Two upright rails of a racing quadcopter's cage need four cross posts to hold them apart.

- Gap between the rails' inner faces: 21 mm.
- At each end an M3 x 10 screw comes through 5.1 mm of rail and side plate, and goes into the post.
- The rail has a boss of 3.3 mm radius round each screw.
- The builder holds the post in the fingers while driving the screws.
- It is used outdoors in wet grass, and every gram is felt.
- Quantity: 12,000 a year.

Length is given by the gap: 21 mm. The free choice is the diameter. At 5 mm the post sits within the rail's 6.6 mm boss and keeps about 0.85 mm of wall between the M3 thread and the bottom of the knurl; thinner would leave too little.

I turn it from 6061-T6 bar, which is light, cuts cleanly and anodises well against the wet. A 2.5 mm hole runs right through. It is the tapping drill for both threads, and it saves weight. Each end is tapped 7 mm deep, while the screw enters 10 − 5.1 = 4.9 mm, so it never bottoms and has 1.6 diameters of thread.

A diamond knurl from end to end, 0.15 mm deep, gives the fingers their grip. Small chamfers at the ends keep the knurl from raising a burr under the rails.

The part in CadQuery (millimetres):

```python
"""Standoff. Diamond knurled from end to end."""

import math
import cadquery as cq

M3 = 3
M3_CORE = 2.5
RAIL_GAP = 21
STANDOFF_D, STANDOFF_THREAD, STANDOFF_CHAMFER = 5, 7, 0.2  # thread depth
KNURL_TEETH, KNURL_HELIX, KNURL_DEPTH = 12, 30, 0.15

radius = STANDOFF_D / 2
twist = math.degrees(RAIL_GAP * math.tan(math.radians(KNURL_HELIX)) / radius)
vee = [(radius - KNURL_DEPTH, 0), (radius + KNURL_DEPTH, -2 * KNURL_DEPTH), (radius + KNURL_DEPTH, 2 * KNURL_DEPTH)]

post = (
    cq.Workplane("XY")
    .circle(radius)
    .extrude(RAIL_GAP)
    .edges("%CIRCLE")
    .chamfer(STANDOFF_CHAMFER)
    .rotate((0, 0, 0), (0, 0, 1), 90 / KNURL_TEETH)
)
for hand in (1, -1):
    groove = cq.Workplane("XY").polyline(vee).close().twistExtrude(RAIL_GAP, hand * twist, combine=False).val()
    grooves = cq.Workplane("XY").polarArray(0, 0, 360, KNURL_TEETH).eachpoint(lambda loc: groove.moved(loc))
    post = post.cut(grooves)

post = post.cut(cq.Workplane("XY").circle(M3_CORE / 2).extrude(RAIL_GAP))
for z in (0, RAIL_GAP - STANDOFF_THREAD):
    post = post.cut(cq.Workplane("XY", origin=(0, 0, z)).circle(M3 / 2).extrude(STANDOFF_THREAD))

result = post
```
